- The moving rod of a finger actuator: it carries a nut's push out of the case to a rod end.
- Datum: the front face of the nut's flange, where the rod begins.
- Bronze nut: a spigot 3.95 mm across and 3 mm long enters the rod. The joint must be permanent and keep solder, glue and dirt off the nut's thread.
- Lead screw: 2.845 mm across, reaches up to 13 mm into the rod.
- Guide: a bronze bush of 5.05 mm bore. Its outer end is 14.4 mm from the datum with the finger open; stroke 12 mm, of which 0.5 mm lies further in.
- Rod end: an M3 stud 4 mm long with a shoulder. The rod must end 3.5 mm outside the case front. The case front is 13.7 mm from the datum, again with the finger open. The rod end is a fork that must line up with the nut's lugs, so it is backed off its shoulder by under half a turn. The last 3 mm of the stud are threaded.
- Force: 222 N push in use; 590 N, the limit of the actuator's bearing, when someone leans on a bent finger.
- Yearly need: 2,000, used dry and indoors.

A screw that retracts into its own rod makes this a tube. It is turned from C45, 4.97 mm across and 17.2 mm long, and slides in the bush with 0.08 mm of play.

From the rear, a 3.2 mm bore runs 13.2 mm deep and clears the screw at full retraction. The front 4 mm is tapped M3 for the stud, whose shoulder stops up to 0.25 mm short of the rod's end once the fork is lined up. The thread then carries the push: 590 N over about 15 mm² of thread is 40 MPa of shear, which it bears easily.

The nut is soldered in. Its seat is 4 mm across and 4 mm deep, 1 mm deeper than the spigot is long. The gap there stops the solder before it creeps to the thread. Nickel plating, 5 µm thick, takes the solder. Since the bore is open right through, flux can be washed out before the rod end goes on.

The wall is thinnest round the seat: 0.485 mm, and 0.385 mm at the bevelled end on which the nut's flange pushes. There 590 N gives 590 / 5.3 mm² = 111 MPa, well within the steel.

The model, in FreeCAD:

```python
"""Push rod."""

import FreeCAD as App
import Part
from FreeCAD import Vector

PX = Vector(1, 0, 0)
NX = Vector(-1, 0, 0)
TRAVEL, SPARE = 12, 0.5  # of nut and sensor, and what is left of it behind the open pose; the fingers use 11 and the thumb 10
THRUST_W = 3.5
COLLAR_W = 0.6
NUT_X = THRUST_W + COLLAR_W + SPARE
NUT_L = 6
NUT_FLANGE = 3
NUT_SPIGOT_D = 4
SOLDER_TRAP = 1
BUSH_L = 2.2
NOSE = THRUST_W + COLLAR_W + NUT_FLANGE + TRAVEL + BUSH_L  # back of the thrust bearing to the front of the case
ROD_D, ROD_PLAY, ROD_OUT, ROD_BORE = 5, 0.03, 3.5, 3.2
ROD_X = NUT_X + NUT_FLANGE
ROD_L = NOSE + ROD_OUT - ROD_X
STUD_L = 4


def peg(at, along, d, length):
    return Part.makeCylinder(d / 2, length, at, along)


def barrel(x0, x1, d, edge=0.2):
    body = peg(Vector(x0, 0, 0), PX, d, x1 - x0)
    rims = [e for e in body.Edges if isinstance(e.Curve, Part.Circle)]
    return body.makeChamfer(edge, rims)


NUT_SEAT = peg(Vector(0, 0, 0), PX, NUT_SPIGOT_D, NUT_L - NUT_FLANGE + SOLDER_TRAP)  # the solder stops where the gap opens, short of the thread
ROD_BORES = [peg(Vector(0, 0, 0), PX, ROD_BORE, ROD_L - STUD_L), NUT_SEAT, peg(Vector(ROD_L, 0, 0), NX, 3, STUD_L)]

rod = barrel(0, ROD_L, ROD_D - ROD_PLAY, 0.1)
for bore in ROD_BORES:
    rod = rod.cut(bore)

result = rod
Part.show(result)
```
